- Stops spatter and dust from following four motor leads into a robot's belt case, and grips the leads so that they cannot creep.
- Datum: the axis of a 42 mm tube that passes through it. Tube, leads and bulkhead turn together.
- The leads lie on the tube: 6 mm thick at 90° and 180°, 5 mm at 0° and 135°.
- Behind it is a flat steel flange of 89.7 mm. In front is a steel ring, 90 mm outside and 62 mm inside.
- Four screws on a 74 mm circle, the first at 45°, draw the ring down onto steel spacers, 7 mm across and 5 mm long.
- Warm, oily air and occasional spatter in front.
- 300 a year, plus spares.

It has to seal round five shapes at once, so I use a soft disc and let the clamp do the work. NBR of 70 Shore A stands the oil, and a laser cuts it from sheet without a mould.

The spacers stop the ring 5 mm from the flange. A 6 mm sheet is therefore squeezed by a sixth, whatever the fitter's torque. The disc is 90 mm across, like the ring.

All the openings are cut small: the bore is 41.5 mm for the 42 mm tube, and the notches are 5.5 and 4.5 mm wide for leads of 6 and 5. The notches run into the bore, because the leads touch the tube. They end within 27 mm of the axis, and the ring bears from 31 mm outward, so a closed band of rubber remains. The spacers' holes are 6.7 mm and hold them in place during assembly.

The disc alone does not seal. A round lead on a round tube leaves a corner on each side that the straight notch does not fill: eight corners, 2.1 mm high at the 6 mm leads and 1.6 mm at the 5 mm ones, about 12 mm² in all. The ring bears too far out to be sure of closing them. So once the screws are tight, and before the wrist's motors go in, the fitter fills each corner from the front with polyurethane sealant, in a bead 3 mm high round the foot of each lead. The ring's opening leaves 3.9 mm outside the thicker leads for it. Leads, tube and disc turn together, so the bead is not worked loose. To change a lead, its bead is cut away and laid afresh.

The part in CadQuery (millimetres):

```python
"""J4 bulkhead. Clamped between the tube's flange and a ring, it grips the wrist's leads and shuts their way to the belt case. Drawn at its free thickness, without the sealant that fills the corners beside the leads"""

import math
import cadquery as cq

LEAD_GRIP = 0.5
GUIDE_D = 42
TUBE_FLANGE_D = 90
BULKHEAD_THICK, BULKHEAD_SPACER = 6, (4.3, 7, 5)  # the spacers let the ring squeeze the rubber by a sixth
BULKHEAD_WAYS = {(5, 0): 180, (6, 1): 135, (6, 0): 90, (5, 1): 0}  # the angle of each lead's notch


def polar(r, angle):
    return r * math.cos(math.radians(angle)), r * math.sin(math.radians(angle))


POWER_LEAD_D = {1: 12, 2: 12, 3: 11, 4: 7, 5: 6, 6: 6}
ENCODER_LEAD_D = 5


def lead_d(axis, k):
    return (POWER_LEAD_D[axis], ENCODER_LEAD_D)[k]


def on_tube(axis, k):
    """The radius at which a lead lies on the guide tube."""
    return (GUIDE_D + lead_d(axis, k)) / 2 + 0.1


disc = (
    cq.Workplane("XY")
    .circle(TUBE_FLANGE_D / 2)
    .circle((GUIDE_D - LEAD_GRIP) / 2)
    .polarArray(74 / 2, 45, 360, 4)
    .circle((BULKHEAD_SPACER[1] - 0.3) / 2)
    .extrude(BULKHEAD_THICK)
)

# a notch for each of the wrist's leads
for lead, angle in BULKHEAD_WAYS.items():
    width = lead_d(*lead) - LEAD_GRIP
    notch = (
        cq.Workplane("XY")
        .center(*polar(on_tube(*lead) / 2, angle))
        .slot2D(on_tube(*lead) + width, width, angle)
        .extrude(BULKHEAD_THICK)
    )
    disc = disc.cut(notch)

result = disc
```
